All cables and air enter a robot through one removable panel on its cast base. Datum: centre of the six screws, x across, y up.
- Base: flat face 300 mm wide at the bottom and 290 mm at the top, y = −94 to 91; opening 244 mm wide, y = −62 to 66; M6 threads at (±133, ±76) and (0, ±76), with a rubber gasket.
- Size 24 B socket: window 112 × 35 mm, M4 at 130 × 32 mm, flange 142 × 44 mm.
- Size 16 B socket: window 82 × 35 mm, M4 at 103 × 32 mm, flange 112 × 44 mm.
- All M4 screws reach 4 mm into the panel.
- One M12 socket and one air inlet, both with M16 bodies.
- Battery holder: 32 mm body, two M4 48 mm apart.
- Behind: a circuit board on four M3 spacers at 106 × 60 mm. Its cable screens are earthed through the panel.
- An M6 earth stud.
- Dust and splashes; plugs are levered home by hand.
- 800 a year.

Earthing decides the finish: paint would insulate the spacers and the earth stud, so the plate is S235 with zinc.

It measures 286 × 172 mm, inside the base's face, and covers the gasket round the opening. At 4 mm it takes the M4 threads directly, and the screws end flush behind, so they don't press into the gasket.

The two large sockets stand upright side by side on the left, 60 mm apart, which leaves 16 mm between their flanges. The earth stud fits in that gap. The board goes behind the upper right, where only its four screws show. Below it come the M12 socket, the air inlet and the battery holder, so the cell is changed from outside.

Windows and holes are laser-cut in one setting, then the threads are tapped. The M16 holes are 16.2 mm. Tumbling takes off the edges that could cut wires.

CAD program (CadQuery, mm):

```python
"""Connector plate."""

import cadquery as cq

CLEAR = {3: 3.4, 4: 4.5, 5: 5.5, 6: 6.6, 8: 9, 10: 11, 12: 13.5, 16: 17.5, 20: 22}  # ISO 273, medium


def spots(at, points):
    return [(at[0] + x, at[1] + y) for x, y in points]


def corners(x, y):
    return [(x, y), (-x, y), (-x, -y), (x, -y)]


PANEL_SCREWS = corners(133, 76) + [(0, 76), (0, -76)]
PANEL_SIZE = (286, 172)
PANEL_THICK = 4
# bulkhead housings, sizes 24 B and 16 B: at, window, screws
HOUSING = {"Main socket": ((-92, 2), (35, 112), corners(16, 65)), "Signal socket": ((-32, 2), (35, 82), corners(16, 51.5))}
USER_SOCKET_AT, AIR_INLET_AT, BATTERY_AT, BATTERY_SCREWS = (12, -40), (42, -40), (88, -38), [(-24, 0), (24, 0)]
BOARD_AT = (56, 26)
BOARD_SCREWS = corners(53, 30)
EARTH_STUD_AT = (-62, -50)
BATTERY_BODY = (32, 58)

tapped = spots(BATTERY_AT, BATTERY_SCREWS)
for at, _, screws in HOUSING.values():
    tapped += spots(at, screws)

holes = [
    (CLEAR[6], [*PANEL_SCREWS, EARTH_STUD_AT]),
    (16.2, [USER_SOCKET_AT, AIR_INLET_AT]),
    (BATTERY_BODY[0] + 0.5, [BATTERY_AT]),
    (CLEAR[3], spots(BOARD_AT, BOARD_SCREWS)),
    (4, tapped),
]

plate = cq.Workplane("XY").rect(*PANEL_SIZE).extrude(PANEL_THICK).edges("|Z").fillet(8)

for d, points in holes:
    plate = plate.faces(">Z").workplane(origin=(0, 0, 0)).pushPoints(points).hole(d)

for at, window, _ in HOUSING.values():
    opening = cq.Workplane("XY").center(*at).rect(*window).extrude(PANEL_THICK).edges("|Z").fillet(3)
    plate = plate.cut(opening)

result = plate
```
